This part joins a robot's shoulder, outside its column, to the lift carriage inside. Datum: shoulder axis, y to the back; z from the shoulder's underside.

- Shoulder: faces at y 66.5, M5 threads at x ±39, z 11.5 and 21.5.
- Column front, y 70 to 74.5: slots from x 31.6 to 48 each side. The cover between them has ribs at x ±(6.5 to 11.5), back to y 85.5, and may flex.
- Carriage plate: face at y 148; M4 screws at x ±25, z -4 and 21; 3 mm dowels at x ±25, z 8.5.
- Motor, 40 mm square, 68 mm long, shaft up: axis at y 125.6, 30 mm pilot, two M4 threads on a 46 mm circle, 1.5 mm of slide each way.
- Idlers: M4 screws at (±26, 87), sleeves standing at z 27.
- Lift belt: runs upright at x 30 to 45, y 120 to 148; a fixed fin in front of it begins at x 31.
- At the lowest position the slots' foot is at z -35; leave 25 mm for a finger.
- Load: 57 N m of bending at y 66.5.
- 600 a year.

The load must pass a closed cover, so the yoke straddles it with two webs and meets behind it in one stem. One milled piece of 6061 keeps motor and idlers in line with the faces that the shoulder is bolted to.

Each web is 10 mm thick and 21 mm high, 2.4 mm from the cover and 4 mm from the slot's outer edge. Less the bores for the M5 screws, the pair gives about 1,230 mm³, so 57 N m is 46 MPa.

Behind the cover a bar joins the webs, with a notch for the ribs. It keeps 3.5 mm from cover and ribs, but its fillets at the webs leave the cover's edges only 3 mm to give. At 75 N per mm, a push of up to 220 N on the cover does not jam the lift.

The stem is 58 mm wide, which leaves 1 mm to the lift belt. A pocket from below takes the motor and leaves 7.5 mm walls, which hold the carriage's screws. Its 10 mm deck has slots along y to tension the belt, with the screw heads sunk 4.5 mm. The top lies at z 27 for the idlers, and the underside at z -10, which gives the finger its 25 mm.

CAD program (CadQuery, mm):

```python
"""Carriage yoke."""

import math
import cadquery as cq

DOWN = (0, 0, -1)
BACK = (0, 1, 0)
FRONT = (0, -1, 0)
PITCH = {2: 0.4, 2.5: 0.45, 3: 0.5, 4: 0.7, 5: 0.8, 6: 1}  # ISO 261 coarse
CLEARANCE = {2: 2.4, 2.5: 2.9, 3: 3.4, 4: 4.5, 5: 5.5}  # ISO 273 medium
COUNTERBORE = {2: 4.4, 3: 6.5, 4: 8, 5: 10}
DRILL_POINT = 140
LEAD_IN = 0.5


def drill_tip(d, depth):
    return 0, -depth - d / 2 / math.tan(math.radians(DRILL_POINT / 2))


# Each kind of hole gives its (radius, z) profile, its points and the way that the drill goes.
def drilled(d, depth, points, way):
    return [(0, 0), (d / 2, 0), (d / 2, -depth), (0, -depth)], points, way


def tapped(d, depth, points, way):
    pilot, deep = round(d - PITCH[d], 2), depth + 2 * PITCH[d]
    return [(0, 0), (d / 2, 0), (d / 2, -depth), (pilot / 2, -depth), (pilot / 2, -deep), drill_tip(pilot, deep)], points, way


def flared(d, depth, points, way, lead_in=LEAD_IN):
    """Blind holes that find their dowels."""
    return [(0, 0), (d / 2 + lead_in, 0), (d / 2, -lead_in), (d / 2, -depth), drill_tip(d, depth)], points, way


def cut_holes(body, *groups):
    for profile, points, way in groups:
        tool = cq.Workplane("XZ").polyline(profile).close().revolve(360, (0, 0, 0), (0, 1, 0)).val()
        for p in points:
            place = cq.Plane(origin=p, xDir=(1, 0, 0), normal=tuple(-c for c in way))
            body = body.cut(cq.Workplane(obj=tool.moved(place.location)))
    return body


def polar(radius, angle, x=0, y=0):
    return x + radius * math.cos(math.radians(angle)), y + radius * math.sin(math.radians(angle))


def level(points, z):
    return [(x, y, z) for x, y in points]


def on_plate(points, y):
    return [(x, y, z) for x, z in points]


def both_x(*points):
    return [(side * x, y) for x, y in points for side in (-1, 1)]


BELT_PITCH = 3
BELT_SLACK = 1.5  # each motor slides so far either way


def pitch_radius(count):
    return count * BELT_PITCH / (2 * math.pi)


def belt_length(wheels):
    """The length of the belt around wheels, each given as (x, y, count of teeth)."""
    radii = [pitch_radius(w[2]) for w in wheels]
    runs = []
    for a, b, ra, rb in zip(wheels, wheels[1:] + wheels[:1], radii, radii[1:] + radii[:1]):
        apart = math.dist(a[:2], b[:2])
        runs.append((math.atan2(b[1] - a[1], b[0] - a[0]) - math.acos((ra - rb) / apart), math.sqrt(apart**2 - (ra - rb) ** 2)))
    return sum(radius * ((runs[k][0] - runs[k - 1][0]) % math.tau) + runs[k][1] for k, radius in enumerate(radii))


def taut(length, wheels_at, low, high):
    """The place, between low and high, at which a motor draws a belt of stock length taut."""
    for _ in range(40):
        middle = (low + high) / 2
        low, high = (middle, high) if belt_length(wheels_at(middle)) < length else (low, middle)
    return low


COLUMN_FRONT = 70
FACE_WALL = 4.5
SEAT_Y = 184
COVER_T = FACE_WALL
COVER_BACK = COLUMN_FRONT + COVER_T
RIB_X, RIB_W, RIB_H = 9, 5, 11  # with its two ribs the cover gives 1 mm to 75 N
COVER_ROOM = 3.5  # between the cover's back and the carriage
RAIL_TOP = 28  # profile rail, size 15
PLATE_BACK, PLATE_T = SEAT_Y - RAIL_TOP, 8
PLATE_FRONT = PLATE_BACK - PLATE_T
MOTOR_PILOT, MOTOR_CIRCLE = 30, 46  # 40 mm servo flange, with its two holes tapped
PINION_TEETH, IDLER_TEETH, SHOULDER_TEETH = 18, 16, 90
JOINT_DOWEL = 3
SHOULDER_R = 55
SHOULDER_BACK = 68
WEB_X, WEB_Z, WEB_SEAT = (34, 44), (6, 27), 1.5
YOKE_BAR, YOKE_STEM, YOKE_BOTTOM, YOKE_DECK, YOKE_POCKET = (COVER_BACK + COVER_ROOM, 94), 29, -10, 10, 21.5
RIB_WAY = (RIB_X + RIB_W / 2 + COVER_ROOM, YOKE_BAR[0] + RIB_H)  # half width and end of the notch for the cover's ribs
YOKE_TOP = WEB_Z[1]
WEB_SCREWS = both_x(*[(sum(WEB_X) / 2, z) for z in (11.5, 21.5)])
STEM_SCREWS = both_x((25, -4), (25, 21))
SHOULDER_IDLERS, SHOULDER_BELT_L = both_x((26, 87)), 429


def shoulder_wheels(y):
    return [(0, 0, SHOULDER_TEETH), (*SHOULDER_IDLERS[1], IDLER_TEETH), (0, y, PINION_TEETH), (*SHOULDER_IDLERS[0], IDLER_TEETH)]


SHOULDER_MOTOR_Y = taut(SHOULDER_BELT_L, shoulder_wheels, 100, 140)
SHOULDER_MOTOR_SCREWS = [polar(MOTOR_CIRCLE / 2, angle, 0, SHOULDER_MOTOR_Y) for angle in (45, 225)]
MOTOR_SCREW_SINK = 4.5
STEM_DOWELS = both_x((25, 8.5))
WEB_END = SHOULDER_BACK - WEB_SEAT
YOKE_HOLES = [
    tapped(4, 10, level(SHOULDER_IDLERS, YOKE_TOP), DOWN),
    drilled(CLEARANCE[5], YOKE_BAR[1] - WEB_END, on_plate(WEB_SCREWS, WEB_END), BACK),
    tapped(4, 10, on_plate(STEM_SCREWS, PLATE_FRONT), FRONT),
    flared(JOINT_DOWEL + 0.1, 5, on_plate(STEM_DOWELS, PLATE_FRONT), FRONT),
]


def upright_at(*points):
    """Picks the upright edges at these points and at their mirror images."""
    return lambda e: any(math.hypot(abs(e.Center().x) - x, e.Center().y - y) < 0.01 for x, y in points)


def yoke_blank():
    half = [
        RIB_WAY,
        (RIB_WAY[0], YOKE_BAR[0]),
        (WEB_X[0], YOKE_BAR[0]),
        (WEB_X[0], WEB_END),
        (WEB_X[1], WEB_END),
        (WEB_X[1], YOKE_BAR[1]),
        (YOKE_STEM, YOKE_BAR[1]),
        (YOKE_STEM, PLATE_FRONT),
    ]
    return (
        cq.Workplane("XY", origin=(0, 0, YOKE_BOTTOM))
        .polyline(half + [(-x, y) for x, y in reversed(half)])
        .close()
        .extrude(YOKE_TOP - YOKE_BOTTOM)
        .edges("|Z")
        .filter(upright_at((WEB_X[0], YOKE_BAR[0])))
        .fillet(4.5)
        .edges("|Z")
        .filter(upright_at((YOKE_STEM, YOKE_BAR[1]), RIB_WAY))
        .fillet(5.5)
    )


def yoke_reliefs():
    """The motor's pocket, and the steps under the webs."""
    front = SHOULDER_MOTOR_Y - YOKE_POCKET - BELT_SLACK
    pocket = (
        cq.Workplane("XY", origin=(0, front, YOKE_BOTTOM))
        .box(2 * YOKE_POCKET, PLATE_BACK + PLATE_T - front, YOKE_TOP - YOKE_DECK - YOKE_BOTTOM, centered=(True, False, False))
        .edges("|Z")
        .fillet(5.5)
    )
    steps = cq.Workplane("XY", origin=(0, WEB_END - PLATE_T, YOKE_BOTTOM)).box(
        2 * SHOULDER_R, YOKE_BAR[0] - WEB_END + PLATE_T, WEB_Z[0] - YOKE_BOTTOM, centered=(True, False, False)
    )
    return pocket, steps


def yoke_slots(points, width, depth):
    return (
        cq.Workplane("XY", origin=(0, 0, YOKE_TOP))
        .pushPoints(points)
        .slot2D(2 * BELT_SLACK + width, width, 90)
        .extrude(-depth)
    )


pocket, steps = yoke_reliefs()
yoke = (
    yoke_blank()
    .cut(pocket)
    .cut(steps)
    .cut(yoke_slots([(0, SHOULDER_MOTOR_Y)], MOTOR_PILOT + 0.2, YOKE_DECK))
    .cut(yoke_slots(SHOULDER_MOTOR_SCREWS, CLEARANCE[4], YOKE_DECK))
    .cut(yoke_slots(SHOULDER_MOTOR_SCREWS, COUNTERBORE[4], MOTOR_SCREW_SINK))
)

result = cut_holes(yoke, *YOKE_HOLES)
```
